Five shafts in a hydraulic drone each hold their hub with an M8 screw in the shaft's end, and one washer must suit them all. On the four rotor shafts it sits on a ring face with a 25 mm bore, inside a 40 mm hole. On the pump shaft it sits at the bottom of a 40 mm bore, on a face open to 31.75 mm, where washer and screw head together have 19 mm of depth. Every shaft ends 2 mm below the face. The screw's head is 13 mm across and 8 mm high, and it is tightened to 25 kN. On a rotor the washer also holds 1,410 N of lift. Ten are made a year, for use outdoors.

The washer bridges an open bore, so it works as a small plate in bending. The pump shaft is the worse place, because the seat starts at 31.75 mm. Half the 25 kN acts there at a lever of about 7.5 mm, which gives 94 N m across the washer's diameter. With 38 mm outside, a 9 mm hole and 8 mm of thickness the stress is about 300 MPa, which 42CrMo4 carries. An ordinary washer 2.5 mm thick would dish.

The 38 mm diameter leaves 1 mm all round in the 40 mm holes. With the screw head it stands 16 mm high, inside the 19 mm.

It is turned and parted from bar, with 0.5 mm chamfers outside, then faced on the second side and zinc plated against rust.

The model, in CadQuery:

```python
"""End washer."""

import cadquery as cq

LEAD_IN = 0.5
CLEAR = {3: 3.4, 4: 4.5, 6: 6.6, 8: 9, 10: 11, 12: 13.5, 16: 17.5}  # ISO 273 medium
WASHER_D = 38
WASHER_T = 8

result = (
    cq.Workplane("XY")
    .circle(WASHER_D / 2)
    .extrude(WASHER_T)
    .edges("%CIRCLE")
    .chamfer(LEAD_IN)
    .faces(">Z")
    .workplane(origin=(0, 0, WASHER_T))
    .hole(CLEAR[8])
)
```
